Four of these, two on each side of a robot's turret, let a fork truck lift the whole machine of 1,320 kg. 6,000 are needed a year.

1. The turret offers an upright machined pad, 120 wide and 62 high, with two M16 threads 72 mm apart on its horizontal centre line. That line and the pad's face are the datums.
2. The tine runs parallel to the pad. It fills the space from 135 to 285 mm out and from 90 to 150 mm up.
3. A shackle with a pin of up to 36 mm must also find a hold above the tine.
4. Two diagonal brackets may carry everything. With jolts, count on 10 kN upward on one bracket, 210 mm out.
5. Workshop floors and outdoor yards; knocks from the tines are normal.

The load hangs 210 mm off a pad only 62 mm high, so the root of the bracket decides its size. A closed frame, an arm and a lifting eye in one piece suit a sand casting, and ductile iron bends before it breaks when a tine hits it.

The web is 26 mm thick and 58.7 mm high where it leaves the 30 mm foot. There 10 kN × 180 mm / 14,900 mm³ gives 121 MPa, about half the yield of a common grade. The two bolts work against the foot's edge, 29 mm away: 2,100 N·m / 0.029 m / 2 = 36 kN each, which an M16 of class 8.8 carries.

The frame is 58 mm wide with 17 mm walls, and its opening of 201 by 81 mm leaves the tine some play. The eye stands on the frame's roof and stiffens it, with 27 mm of metal over its window. A shackle's pin pulls 232 mm out: 10 kN straight up then gives 136 MPa at the web's root and 40 kN on each bolt, which both still bear. A sling that leans 45° inward is too much: it adds 10 kN × 214 mm, and the root reaches 279 MPa, where the iron yields at about 250. The lifting instructions must call for a spreader that keeps the slings upright. A 40 mm hole goes through the web. Only the foot's face, the bolt holes and a spot face under each bolt head are machined. The mould's draft tilts the raw back of the foot by a degree or so, and heads that stood on it would bend the bolts. The spot faces are 34 mm across and 2 mm deep: the draft takes 0.9 mm off the foot at their far edge, and a sand casting can come out 1 mm thin. The foot is cast 30 mm thick, so that 28 mm stay under the heads. A back spot facer cuts them through the bolt holes, in the same clamping.

The part in OpenSCAD (millimetres):

```openscad
// Fork bracket.

$fn = 96;
eps = 0.01;

FORK_FOOT = [116, 58, 28];
FORK_FOOT_R = 20;
FORK_BOLTS = [-36, 36];
FORK_BOLT_CLEARANCE = 17.5;  // M16
FORK_SEAT = [34, 2];  // spot face under each bolt head: diameter and depth; the foot is cast thicker by that depth
FORK_FRAME = [-330, -95];
FORK_FRAME_Z = [63, 178];
FORK_WALL = 17;
FORK_T = 58;
FORK_WEB = 26;
FORK_EDGE = 4;  // fillet around both faces of the frame

y0 = FORK_FRAME[0];
y1 = FORK_FRAME[1];
z0 = FORK_FRAME_Z[0];
z1 = FORK_FRAME_Z[1];
eye = (y0 + y1) / 2 - 20;

function unit(v) = v / norm(v);

// The arc that rounds the corner at p, between its neighbours.
function arc(before, p, after, r) =
    let (a = unit(before - p), b = unit(after - p),
         half = acos(a * b) / 2,
         m = -unit(a + b), n = unit(b - a),
         c = p - m * r / sin(half),
         sweep = 90 - half,
         steps = ceil($fn * sweep / 180))
    [for (i = [0 : steps])
        let (t = sweep * (2 * i / steps - 1))
        c + r * (m * cos(t) + n * sin(t))];

function xy(p) = [p[0], p[1]];

// A closed outline. A third number rounds a corner.
function corners(points) =
    let (n = len(points))
    [for (i = [0 : n - 1])
        let (p = points[i])
        each len(p) > 2
            ? arc(xy(points[(i + n - 1) % n]), xy(p), xy(points[(i + 1) % n]), p[2])
            : [p]];

// Extrudes an outline, given on Y and Z, to both sides of the middle plane.
module slab(points, thickness) {
    rotate([90, 0, 90])
        linear_extrude(thickness, center = true)
            polygon(corners(points));
}

// A block across the frame's thickness with corners of radius r.
// Its end edges are rounded, or flared outwards if it is an opening.
module frame_block(ys, zs, r, opening = false) {
    side = opening ? -1 : 1;
    steps = $fn / 4;
    edge_steps = $fn / 12;
    half = concat(
        opening ? [[-FORK_T / 2 - eps, r + FORK_EDGE]] : [],
        [for (i = [0 : edge_steps])
            let (a = 90 * i / edge_steps)
            [-FORK_T / 2 + FORK_EDGE * (1 - cos(a)), r - side * FORK_EDGE * (1 - sin(a))]]);
    sections = concat(half, [for (i = [len(half) - 1 : -1 : 0]) [-half[i][0], half[i][1]]]);
    centres = [[ys[1] - r, zs[1] - r], [ys[0] + r, zs[1] - r],
               [ys[0] + r, zs[0] + r], [ys[1] - r, zs[0] + r]];
    m = 4 * (steps + 1);
    last = (len(sections) - 1) * m;

    polyhedron(
        points = [for (s = sections, q = [0 : 3], i = [0 : steps])
            let (a = 90 * (q + i / steps))
            [s[0], centres[q][0] + s[1] * cos(a), centres[q][1] + s[1] * sin(a)]],
        faces = concat(
            [[for (i = [0 : m - 1]) i]],
            [[for (i = [m - 1 : -1 : 0]) last + i]],
            [for (k = [0 : len(sections) - 2], i = [0 : m - 1])
                let (j = (i + 1) % m, here = k * m, next = here + m)
                each [[here + i, next + i, next + j],
                      [here + i, next + j, here + j]]]),
        convexity = 4);
}

module foot() {
    rotate([90, 0, 0])
        linear_extrude(FORK_FOOT[2] + FORK_SEAT[1])
            offset(r = FORK_FOOT_R)
                square([FORK_FOOT[0] - 2 * FORK_FOOT_R, FORK_FOOT[1] - 2 * FORK_FOOT_R], center = true);
}

module frame() {
    difference() {
        frame_block(FORK_FRAME, FORK_FRAME_Z, 14);
        frame_block([y0 + FORK_WALL, y1 - FORK_WALL], [z0 + FORK_WALL, z1 - FORK_WALL], 10, opening = true);
    }
}

module fork_bracket_casting() {
    difference() {
        union() {
            foot();
            slab([[-10, -26], [-10, 26], [y1 + 15, 40, 20], [y1 - 2, z0 + 8],
                  [y0 + 25, z0 + 8], [-195, -34, 40], [-100, -38, 60]], FORK_WEB);
            slab([[eye - 72, z1 - 8], [eye + 72, z1 - 8], [eye, z1 + 135, 44]], FORK_WEB);
            frame();
        }
        slab([[eye - 40, z1 + 1, 5], [eye + 40, z1 + 1, 5], [eye, z1 + 82, 22]], 2 * FORK_T);
        translate([0, -112, 4])
            rotate([0, 90, 0])
                cylinder(d = 40, h = 2 * FORK_T, center = true);
    }
}

difference() {
    fork_bracket_casting();
    for (x = FORK_BOLTS) {
        translate([x, eps, 0])
            rotate([90, 0, 0])
                cylinder(d = FORK_BOLT_CLEARANCE, h = FORK_FOOT[2] + 2 * eps);
        // cut from behind, through the bolt holes
        translate([x, -FORK_FOOT[2], 0])
            rotate([90, 0, 0])
                cylinder(d = FORK_SEAT[0], h = FORK_SEAT[1] + eps);
    }
}
```
